This panel closes the rear of a small coin bank for dry rooms and carries its hinged head, which a child may push with 10 N; 20,000 are needed a year. From the middle of its lower edge, it stands on a base 2.5 thick with slots for 10.5 mm tabs centred 11 either side and a 2.3 mm screw between, and takes side walls 2.5 thick, centred 33.25 either side, whose 2.5 mm long tabs are 10.5, 22.5 and 10.5 wide at heights 11.25, 42.75 and 74.25, with screws at 21 and 64.5. The hinge line is at 86.5 with 2.3 mm screws at height 81, 15.25 and 24.75 either side; a battery holder has screws at height 21, x = 9.25 and -7.25; and at x = 23 three 1.6 mm leads leave along the base, while a fuse with sleeved legs 7.5 wide is held at height 59 and sends two leads out below.

Everything here is a hole, slot or tab in one plane, so I laser-cut it from plywood. At 2.5 mm thick the side walls' tabs end flush.

The panel is 75 x 86.5 without its tabs. Wall slots have 0.2 mm of play, with 2.4 mm clearance holes between them, since those screws bite into the walls. At the foot it's the other way round: two tabs and a 1.8 x 5 slit for the base's screw. Hinge and holder screws bite into this panel itself, so their holes are 1.8.

The three base leads get a notch 8 x 4.5, open at the lower edge, so leads that are already soldered can be laid in before the base goes on. The fuse's two leads pass a closed port of the same size at height 43.5. Above it, two slots 2.5 x 2.9 leave a web 7.5 wide, and a 2.5 mm cable tie round that web straps the sleeved legs down without a bracket.

The part in CadQuery (millimetres):

```python
"""Body back."""

import cadquery as cq

CLEAR_D, PILOT_D, SLIT_L = 2.4, 1.8, 5
T = 2.5
PLAY = 0.2
TAB = 10.5
LEAD_IN = 0.4
WIDTH = 75
INSET = 3
SEAM = 86.5
WALL_X = WIDTH / 2 - INSET  # outer face of the side walls
JOINT_X = WALL_X - T / 2
END_TABS = [(-11, TAB), (11, TAB)]  # middle and length
BACK_TABS, BACK_SCREWS = [(11.25, TAB), (42.75, 22.5), (74.25, TAB)], (21, 64.5)
PORT_X, PORT_W, PORT_H = 23, 8, 4.5  # wire notch under the holder
HINGE_SCREW_Z = 5.5
HINGE_PITCH = 9.5
HINGE_XS = (20, -20)
HINGE_SCREWS = [x + s * HINGE_PITCH / 2 for x in HINGE_XS for s in (1, -1)]
HOLDER_PITCH = 16.5
HOLDER_X, HOLDER_Z = 1, 21  # off centre, to leave the side wall's screw free beside the knife switch on the holder's end
FUSE_T = 2.4
FUSE_PITCH = 5.1
FUSE_TIE_Z = 59
FUSE_PORT_Z = 43.5
FUSE_SPAN = FUSE_PITCH + FUSE_T
TIE_W = 2.5


def tabs(places):
    """Tabs with lead-in corners, hanging from the x axis."""
    row = cq.Workplane("XY")
    for middle, length in places:
        row = row.moveTo(middle, -T / 2).rect(length, T)
    return row.extrude(T).edges("|Z and <Y").chamfer(LEAD_IN)


def slots(places, screws, x):
    """Slots for a row of tabs and the screw holes between them, along y at x."""
    row = cq.Workplane("XY")
    for middle, length in places:
        row = row.moveTo(x, middle).rect(T + PLAY, length + PLAY)
    return row.pushPoints([(x, y) for y in screws]).circle(CLEAR_D / 2).extrude(T)


panel = (
    cq.Workplane("XY")
    .box(WIDTH, SEAM, T, centered=(True, False, False))
    .union(tabs(END_TABS))
)

# slit that the screw bites into
panel = panel.cut(cq.Workplane("XY").center(0, SLIT_L / 2).rect(PILOT_D, SLIT_L).extrude(T))

for side in (1, -1):
    panel = panel.cut(slots(BACK_TABS, BACK_SCREWS, side * JOINT_X))

screws = [(x, SEAM - HINGE_SCREW_Z) for x in HINGE_SCREWS]
screws += [(HOLDER_X + s * HOLDER_PITCH / 2, HOLDER_Z) for s in (1, -1)]
panel = panel.cut(cq.Workplane("XY").pushPoints(screws).circle(PILOT_D / 2).extrude(T))

ports = [(PORT_X, PORT_H / 2), (PORT_X, FUSE_PORT_Z)]
panel = panel.cut(cq.Workplane("XY").pushPoints(ports).rect(PORT_W, PORT_H).extrude(T))

# for the fuse's tie
ties = [(PORT_X + s * (FUSE_SPAN + T) / 2, FUSE_TIE_Z) for s in (1, -1)]
panel = panel.cut(cq.Workplane("XY").pushPoints(ties).rect(T, TIE_W + 2 * PLAY).extrude(T))

result = panel
```
